A servo motor is bolted to its machine by this end piece, which also carries the front bearing and shaft seal. Depths are measured back from the mounting face.

- Machine: 40 mm bore for a j6 spigot 2.5 mm high; four M4 screws on a 63 mm circle, at 45 degrees.
- Seal: 10 x 22 x 7, flush or just below the face.
- Bearing: 28 mm outside, 8 mm wide, from 10 to 18 deep, floating. A wave spring, 1.5 mm high when fitted, presses on its front.
- Body tube: joint face at 7 deep, 47 mm bore, sealed by a 1.5 mm O-ring.
- Four M3 tie screws at x ±23.7, y ±14.2 reach from behind to 2.8 deep, pulling 1.3 kN each.
- Windings begin 21 deep.
- Loads: 178 N across the bearing, 4 N m of torque.
- Outside: hose water; in front: gearbox oil.
- Quantity: 5,000 a year.

Five thousand a year pays for a die, so the part is cast in A380 and turned from both sides where it must locate something. The plate is 54 mm square and 7 mm thick, enough for the 4.5 mm screw holes in its corners.

The seal bore is 7.3 mm deep, which sets the seal 0.3 mm below the face. Behind it a thin web ends at 8.5 mm, leaving the spring its 1.5 mm before the bearing. The bearing seat runs on into a hub that ends at 18.5 mm, clear of the windings.

Between hub and spigot the casting would be a thick lump. Six curved pockets with ribs between them keep the walls even and stop 3.5 mm short of the mounting face.

The tie threads are 5.4 mm deep and their drill stops at 6.2, so 0.8 mm of metal keeps the mounting face whole. The screws engage 4.2 mm.

The model, in build123d:

```python
"""Front flange."""

from functools import cache
from math import cos, hypot, radians, sin, tan
from build123d import *

STOCK, CAST_R = 0.4, 0.5  # machining stock and root radius on the die castings
LEAD_IN = 0.5
SPIGOT_PLAY = 0.03
GROOVE_W = 2.0
GROOVE_DEPTH = 1.2
SQUARE, CORNER_R, PLATE, PLATE_EDGE = 54, 5, 7, 0.6
BOLT_CIRCLE, BOLT_HOLE = 63, 4.5
PILOT_D, PILOT_H, RECESS_D = 40, 2.5, 34
SEAL_D = 22
SEAL_DEPTH = 7.3
WEB_BORE, SPRING_SEAT, HUB_D, HUB_END = 18, 8.5, 33, 18.5
SPIGOT_L, GROOVE_AT = 6, 2
FLANGE_POCKETS, POCKET_R, POCKET_W, POCKET_FLOOR = 6, 18.9, 3.8, 3.5
FRONT_BORE = 47
TIE_X = 23.7
TIE_Y = 14.2
FRONT_BEARING = (12, 28, 8)
FLANGE_PARTING = -PLATE - STOCK


def four(x, y):
    return [(x, y), (-x, y), (-x, -y), (x, -y)]


def polar(r, angle):
    return (r * cos(radians(angle)), r * sin(radians(angle)))


def lean(depth, draft):
    return abs(depth) * tan(radians(draft))


BOLTS = [polar(BOLT_CIRCLE / 2, 45 + 90 * k) for k in range(4)]
TIES = four(TIE_X, TIE_Y)
TIE_TAP, TIE_DRILL = 5.4, 6.2  # the screws enter 3.8 to 4.6, with their chamfer


def half_section(points):
    """An outline in (radius, z), to be revolved about Z."""
    with BuildSketch(Plane.XZ) as section:
        Polygon(*points, align=None)
    return section.sketch


def outline(corners, z=0):
    """A polygon of (x, y, corner radius) at height z."""
    with BuildSketch(Plane.XY.offset(z)) as shape:
        Polygon(*[c[:2] for c in corners], align=None)
        for radius in sorted({c[2] for c in corners} - {0}):
            fillet([v for v in shape.vertices() if any(r == radius and hypot(v.X - x, v.Y - y) < 1e-4 for x, y, r in corners)], radius)
    return shape.sketch


def oblong(width, length, radius, at=(0, 0)):
    return [(at[0] + x, at[1] + y, radius) for x, y in four(width / 2, length / 2)]


def drafted(width, length, radius, z0, z1, draft, at=(0, 0)):
    """Both ends of a rounded block that has its size at z0 and narrows toward z1."""
    less = lean(z1 - z0, draft)
    return [outline(oblong(width, length, radius, at), z0), outline(oblong(width - 2 * less, length - 2 * less, radius - less, at), z1)]


def kidney(start, sweep, z0, z1, draft):
    """Both ends of a cored pocket between two ribs of an end shield."""
    ends = []
    for z, width in ((z0, POCKET_W), (z1, POCKET_W - 2 * lean(z1 - z0, draft))):
        with BuildSketch(Plane.XY.offset(z)) as end:
            with BuildLine():
                arc = CenterArc((0, 0), POCKET_R, start, sweep)
            SlotArc(arc, width)
        ends.append(end.sketch)
    return ends


def discs(d, places, plane=Plane.XY):
    with BuildSketch(plane) as shape:
        with Locations(*places):
            Circle(d / 2)
    return shape.sketch


def level(z):
    return Plane.XY.offset(z)


def roots(builder, z, way):
    """The inside corners where walls rise from a floor at z, upward (1) or downward (-1)."""
    floors = [f for f in builder.faces().filter_by(Plane.XY) if abs(f.center().Z - z) < 1e-4 and f.normal_at().Z * way > 0]
    walls = {e for f in builder.faces() if (f.center().Z - z) * way > 0.01 for e in f.edges()}
    return [e for f in floors for e in f.edges() if e in walls]


def spigot_waste(d, z, way):
    """What the lathe takes off round a spigot with its O-ring groove; the joint face lies at z."""
    r, far = (d - SPIGOT_PLAY) / 2, SQUARE
    steps = [(far, 0), (r, 0), (r, GROOVE_AT), (d / 2 - GROOVE_DEPTH, GROOVE_AT), (d / 2 - GROOVE_DEPTH, GROOVE_AT + GROOVE_W), (r, GROOVE_AT + GROOVE_W),
             (r, SPIGOT_L - LEAD_IN), (r - LEAD_IN - 1, SPIGOT_L + 1), (far, SPIGOT_L + 1)]
    return half_section([(radius, z + way * along) for radius, along in steps])


@cache
def front_flange_casting():
    spigot, hub, seat = FRONT_BORE / 2 + STOCK, HUB_D / 2, FRONT_BEARING[1] / 2 - STOCK
    with BuildPart() as casting:
        loft(drafted(SQUARE, SQUARE, CORNER_R, FLANGE_PARTING, STOCK, 1.7), ruled=True)
        chamfer(casting.edges().group_by(Axis.Z)[-1], PLATE_EDGE + STOCK)
        revolve(half_section([(PILOT_D / 2 + STOCK + 0.2, STOCK), (PILOT_D / 2 + STOCK, PILOT_H + STOCK), (RECESS_D / 2 - STOCK, PILOT_H + STOCK), (RECESS_D / 2 - STOCK - 0.3, STOCK)]), Axis.Z)
        revolve(half_section([(0, FLANGE_PARTING), (spigot + 0.2, FLANGE_PARTING), (spigot, -PLATE - SPIGOT_L), (hub - 0.1, -PLATE - SPIGOT_L), (hub - 0.4, -HUB_END), (0, -HUB_END)]), Axis.Z)
        revolve(half_section([(0, STOCK), (SEAL_D / 2 - 0.3, STOCK), (SEAL_D / 2 - 0.75, STOCK - SEAL_DEPTH), (WEB_BORE / 2 - 0.3, STOCK - SEAL_DEPTH), (WEB_BORE / 2 - STOCK, FLANGE_PARTING),
                              (WEB_BORE / 2 - 0.25, -SPRING_SEAT - STOCK), (seat - 0.4, -SPRING_SEAT - STOCK), (seat + 0.1, -HUB_END), (0, -HUB_END)]), Axis.Z, mode=Mode.SUBTRACT)
        for k in range(FLANGE_POCKETS):
            loft(kidney(360 / FLANGE_POCKETS * k + 10, 360 / FLANGE_POCKETS - 20, -PLATE - SPIGOT_L, -POCKET_FLOOR, 3.2), ruled=True, mode=Mode.SUBTRACT)
        for z, way in ((STOCK, 1), (STOCK - SEAL_DEPTH, 1), (-POCKET_FLOOR, -1), (FLANGE_PARTING, -1), (-SPRING_SEAT - STOCK, -1), (-PLATE - SPIGOT_L, -1)):
            fillet(roots(casting, z, way), CAST_R)
    return casting.part


seat, top = FRONT_BEARING[1] / 2, PILOT_H + 1
with BuildPart() as flange:
    add(front_flange_casting())
    revolve(half_section([(SQUARE, 0), (PILOT_D / 2, 0), (PILOT_D / 2, PILOT_H - 0.3), (PILOT_D / 2 - 0.3, PILOT_H), (RECESS_D / 2 + 0.3, PILOT_H), (RECESS_D / 2, PILOT_H - 0.3), (RECESS_D / 2, 0),
                          (SEAL_D / 2 + 0.3, 0), (SEAL_D / 2, -LEAD_IN), (SEAL_D / 2, -SEAL_DEPTH), (WEB_BORE / 2, -SEAL_DEPTH), (WEB_BORE / 2, -SPRING_SEAT), (seat, -SPRING_SEAT),
                          (seat, LEAD_IN - HUB_END), (seat + LEAD_IN, -HUB_END), (0, -HUB_END), (0, top), (SQUARE, top)]), Axis.Z, mode=Mode.SUBTRACT)
    revolve(spigot_waste(FRONT_BORE, -PLATE, -1), Axis.Z, mode=Mode.SUBTRACT)
    extrude(discs(BOLT_HOLE, BOLTS), -PLATE, mode=Mode.SUBTRACT)
    extrude(discs(3, TIES, level(-PLATE)), TIE_TAP, mode=Mode.SUBTRACT)
    extrude(discs(2.5, TIES, level(-PLATE)), TIE_DRILL, mode=Mode.SUBTRACT)

result = flange.part
```
